For the last few centimetres of setting a pane, a sleeve slides 200 mm along a 50 mm square steel post at 20 mm/s, and these pads are its bearings: one on each inner face near both ends, 232 mm apart. The sleeve is a square tube, 58 mm inside with 46 mm of flat on each face and a 6 mm wall that may be drilled, though nothing may stand out of it because plates are welded outside. With 1,000 kg on the machine, one pad at each end carries 14 kN. Total play across a pair should be about 0.6 mm, tubes vary a little, and 480 pads are needed a year.

Post and sleeve leave 4 mm on each side. A pad 3.7 mm thick leaves 0.3, so 0.6 across a pair. Tubes differ, so each pad has to be faced to suit. That and 480 a year speak for milling from acetal sheet, which slides well on steel and hardly swells when wet. A welded tube has a bead inside along one face. On any bead a flat pad would rock, and one higher than 0.6 mm would take up all the play and jam the sleeve on the post. So a groove 12 mm wide and 2 mm deep runs along the back, between the spigots, and leaves 1.7 mm of acetal over it. All pads have it, so that each fits any face. A bead that is higher than 2 mm or runs outside the groove must be ground flush for 50 mm from both ends of the sleeve before the pads go in.

The tube wall is stiffest beside its corners, so the pad should bear there and not in the middle. I make it 44 mm square, nearly the full 46 mm of flat. Its chamfered face is 42.4 mm square, but the 12 mm over the groove and the two 10 mm holes for the spigots, 157 mm² together, have no wall behind them, so the mean pressure is 14,000 / (42.4 × 30.4 - 157) = 12.4 MPa. That is just under a fifth of acetal's yield strength of about 65 MPa, though the edges see more.

Two 9.8 mm spigots on the back sit in drilled holes and keep the pad from sliding or turning. They are 5.5 mm long and so end inside the 6 mm wall. Post and sleeve shut the pad in, so it needs no screws. A 0.8 mm chamfer round the face lets it ride over grit and start onto the post.

The part in FreeCAD (millimetres):

```python
"""Sleeve pad."""

import FreeCAD as App
import Part
from FreeCAD import Vector

SLEEVE_WALL = 6
SLEEVE_PAD = (44, 3.7)
SLEEVE_PAD_R = 4
SLEEVE_PAD_LEAD = 0.8
SLEEVE_BEAD_WAY = (12, 2)  # width and depth of the groove that passes the sleeve's weld bead
SLEEVE_SPIGOT_D = 9.8
SLEEVE_SPIGOTS = (-12, 12)


def disc(d, z0, z1, y=0):
    return Part.makeCylinder(d / 2, z1 - z0, Vector(0, y, z0))


def block(x0, x1, y0, y1, z0, z1, r=0):
    """A block with upright corners of radius r."""
    solid = Part.makeBox(x1 - x0, y1 - y0, z1 - z0, Vector(x0, y0, z0))
    if r:
        middle = (z0 + z1) / 2
        upright = [e for e in solid.Edges if abs(e.CenterOfMass.z - middle) < 1e-3]
        solid = solid.makeFillet(r, upright)
    return solid


half = SLEEVE_PAD[0] / 2
part = block(-half, half, -half, half, 0, SLEEVE_PAD[1], SLEEVE_PAD_R)
top = [e for e in part.Edges if abs(e.CenterOfMass.z - SLEEVE_PAD[1]) < 1e-3]
part = part.makeChamfer(SLEEVE_PAD_LEAD, top)
way, deep = SLEEVE_BEAD_WAY
part = part.cut(block(-half, half, -way / 2, way / 2, 0, deep))  # x runs along the sleeve
part = part.multiFuse([disc(SLEEVE_SPIGOT_D, 0.5 - SLEEVE_WALL, 0, v) for v in SLEEVE_SPIGOTS])

result = part.removeSplitter()
Part.show(result)
```
